The centre of a crop spraying drone is two flat plates, 40 mm apart, with electronics between them. Design the wall that closes the gap against spray and hosing. Datum: the lower plate's upper face and the hub's centre.

- The wall is bedded in silicone on the lower plate. A 3 mm foam seal above it is to be squeezed to 2 mm under the upper plate.
- Eight tubes of 30 mm diameter pass through it at 22.5 degrees and every 45 degrees on. Their axes are 20 mm high at radius 127.5 and rise outward by 3 degrees.
- A foam collar, 42 wide and 37 high, is stuck to the wall's outside round each tube and needs a flat face.
- Room: 90 to 125 mm from the centre, measured along the tubes; midway between tubes, outside radius 112 and inside 132.
- It carries no load beyond the seals' pressure.
- 200 a year.

Eight tubes that each need a flat face for a collar make the wall an octagon. At 224 mm across flats it runs between the limits, and each side is wide enough for the 42 mm collar. It is 38 mm high, which leaves the 2 mm for the squeezed foam.

The wall is 2 mm thick, since it only keeps water out. Flanges 5 mm wide and 1.5 mm thick run round the top and bottom edges: the lower one gives the silicone a bed, and the upper one gives the foam a land that a bare 2 mm edge would not.

The tube holes are 32 mm. A tube at 3 degrees needs about 30.2 mm through this wall, so nearly 1 mm is left all round for tolerance, and the collar covers it.

I print it in PA12 as one closed ring, with no joints to leak. At 200 a year a mould for a ring with holes on eight sides would not pay.

The part in build123d (millimetres):

```python
"""Hub wall."""

from functools import cache
from math import radians, tan
from build123d import *

SPACER_H = 2
ARMS, FIRST_ARM, DIHEDRAL = 8, 157.5, 3  # the last two arms flank the nose
ARM_D = 30
HUB_Z = 565
HUB_GAP = 40
ROOT_IN = 85
ROOT_OUT = 170
ROOT_MID = (ROOT_IN + ROOT_OUT) / 2
FLOOR_Z = HUB_Z - HUB_GAP / 2
WALL_AF, WALL_T, WALL_FLANGE, WALL_FLANGE_T, WALL_HOLE = 224, 2, 5, 1.5, ARM_D + 2  # the wall that closes the hub
WALL_H = HUB_GAP - SPACER_H
SPOKES = [Rot(0, 0, FIRST_ARM + 360 / ARMS * k) for k in range(ARMS)]
COLLAR_AT = [Pos(0, 0, HUB_Z - (ROOT_MID - WALL_AF / 2) * tan(radians(DIHEDRAL))) * s * Location(Plane.YZ.offset(WALL_AF / 2)) for s in SPOKES]


def rounded_octagon(across, corner=6):
    with BuildSketch() as outline:
        RegularPolygon(across / 2, ARMS, major_radius=False)
        fillet(outline.vertices(), corner)
    return outline.sketch


def wall_ring(outside, inside):
    """A band between two distances from the hub wall's outer face."""
    with BuildSketch() as band:
        add(rounded_octagon(WALL_AF - 2 * outside, 12 - outside))
        add(rounded_octagon(WALL_AF - 2 * inside, 12 - inside), mode=Mode.SUBTRACT)
    return band.sketch


@cache
def make_hub_wall():
    """Closes the hub against spray and washing: bedded in silicone on the bottom plate, with a gasket under the top plate and a collar round each arm."""
    with BuildPart() as wall:
        extrude(wall_ring(0, WALL_T), amount=WALL_H)
        for z in (0, WALL_H - WALL_FLANGE_T):
            with BuildSketch(Plane.XY.offset(z)):
                add(wall_ring(0, WALL_FLANGE))
            extrude(amount=WALL_FLANGE_T)
        with Locations(*[Pos(0, 0, -FLOOR_Z) * c for c in COLLAR_AT]):
            Cylinder(WALL_HOLE / 2, 4 * WALL_T, mode=Mode.SUBTRACT)
    return wall.part


result = make_hub_wall()
```
